To free a robot's battery, someone pulls a lever that draws the power plug down by 29 mm. The lever swings about a level axis, between two fixed ears whose inner faces are 58.6 mm from the centre line. Inside them the plug's slide has ears of its own, with outer faces at 52.4 mm. The slide's ears have level slots for a 6 mm stud, whose centre may lie 19 to 26 mm from the pivot axis.

Pivots and drive studs are shoulder screws, 6 mm in diameter with M5 threads. A hand pulls with up to 60 N, and the plug is expected to need about 150 N. It is used a few times a week at most, indoors, and 1,000 are wanted a year.

A hand gives 60 N and the plug wants about 150 N, so the grip must be some 2.5 times as far out as the drive studs. I set the studs at 25 mm and the grip bar's middle at 64.5 mm: 60 x 64.5 / 25 = 155 N with the lever level. Swinging 35 degrees each way moves the plug 2 x 25 x sin 35 = 28.7 mm, and the studs stay between 20.5 and 25 mm out, inside their slots.

The shape is a U from one strip, 16 mm wide, laser-cut and bent twice. Each arm runs in the 6.2 mm space between fixed ear and slide. At 5 mm thick it has 0.6 mm of play on both sides and room for six turns of M5 thread, so the studs need no nuts. Bending is slight: about 6 MPa at the drive stud's hole. S235 is enough, zinc-plated after tapping.

The part in build123d (millimetres):

```python
"""Battery lever. About its pivot, the arms along +y."""

from build123d import *

FRONT = (0, -1, 0)
UP = (0, 0, 1)
SIDES = (1, -1)
BELOW = (Align.CENTER, Align.CENTER, Align.MAX)
PITCH = {3: 0.5, 4: 0.7, 5: 0.8, 6: 1, 8: 1.25, 10: 1.5, 12: 1.75}
BAIL_X = 53
BAIL_R = 62
BAIL_CRANK = 25
BAIL_T = 5


def at(x, y, z, way=UP):
    """A place whose z axis points that way: the seat of a screw's head, or the foot of a part."""
    return Location(Plane((x, y, z), z_dir=way))


def outline(corners, plane=Plane.XY):
    """A polygon of (u, v) or (u, v, radius) corners."""
    if sum(a[0] * b[1] - a[1] * b[0] for a, b in zip(corners, [*corners[1:], corners[0]])) < 0:
        corners = corners[::-1]
    with BuildSketch(plane) as sketch:
        Polygon(*[c[:2] for c in corners], align=None)
        for u, v, radius in (c for c in corners if len(c) == 3):
            fillet(sketch.vertices().sort_by_distance((u, v, 0))[0], radius)
    return sketch.sketch


def both_sides(half):
    """The corners of an outline that is symmetric about u = 0."""
    return [*half, *[(-c[0], *c[1:]) for c in half[::-1]]]


def slab(x, y, z, radius=0, axis=Axis.Z, mode=Mode.ADD):
    """A block between the limits x, y and z, its edges along the axis rounded."""
    block = Solid.make_box(*(abs(b - a) for a, b in (x, y, z)), Plane((min(x), min(y), min(z))))
    add(block.fillet(radius, block.edges().filter_by(axis)) if radius else block, mode=mode)


def bore(places, d, depth, start=0):
    with Locations(*[place * Pos(0, 0, -start) for place in places]):
        Cylinder(d / 2, depth, align=BELOW, mode=Mode.SUBTRACT)


def tap(places, thread, depth, start=0, blind=False):
    """Tapped holes that begin start below the screws' seats; a blind one is drilled three pitches deeper."""
    bore(places, thread, depth, start)
    if blind:
        core, end = thread - PITCH[thread], depth + 3 * PITCH[thread]
        bore(places, core, end, start)
        with Locations(*[place * Pos(0, 0, -start - end) for place in places]):
            Cone(0, core / 2, 0.3 * core, align=BELOW, mode=Mode.SUBTRACT)


def fold(middle, onward, toward, width, sheet, angle=90, leaf=0, corner=0):
    """A bend, one thickness in radius, on the edge whose middle lies on the sheet's inner face; leaf is the flat that follows it."""
    middle, onward, toward = Vector(middle), Vector(onward), Vector(toward)
    hinge = Axis(middle + toward * sheet, onward.cross(toward))
    edge = Plane(middle - toward * sheet / 2, x_dir=hinge.direction, z_dir=onward)
    revolve(Face.make_rect(width, sheet, edge), hinge, angle)
    if leaf:
        tip = (corner,) if corner else ()
        flat = outline(both_sides([(width / 2, 0), (width / 2, leaf, *tip)]), Plane(middle, x_dir=hinge.direction, z_dir=toward))
        extrude(flat.rotate(hinge, angle), -sheet)


BAIL_THREADS = [at(s * (BAIL_X + BAIL_T), y, 0, (s, 0, 0)) for s in SIDES for y in (0, BAIL_CRANK)]

t = BAIL_T
with BuildPart() as lever:
    slab((t - BAIL_X, BAIL_X - t), (BAIL_R, BAIL_R + t), (-8, 8))
    for s in SIDES:
        fold((s * (BAIL_X - t), BAIL_R, 0), (s, 0, 0), FRONT, 16, t, leaf=BAIL_R - t + 8, corner=7)
    tap(BAIL_THREADS, 5, t)

result = lever.part
```
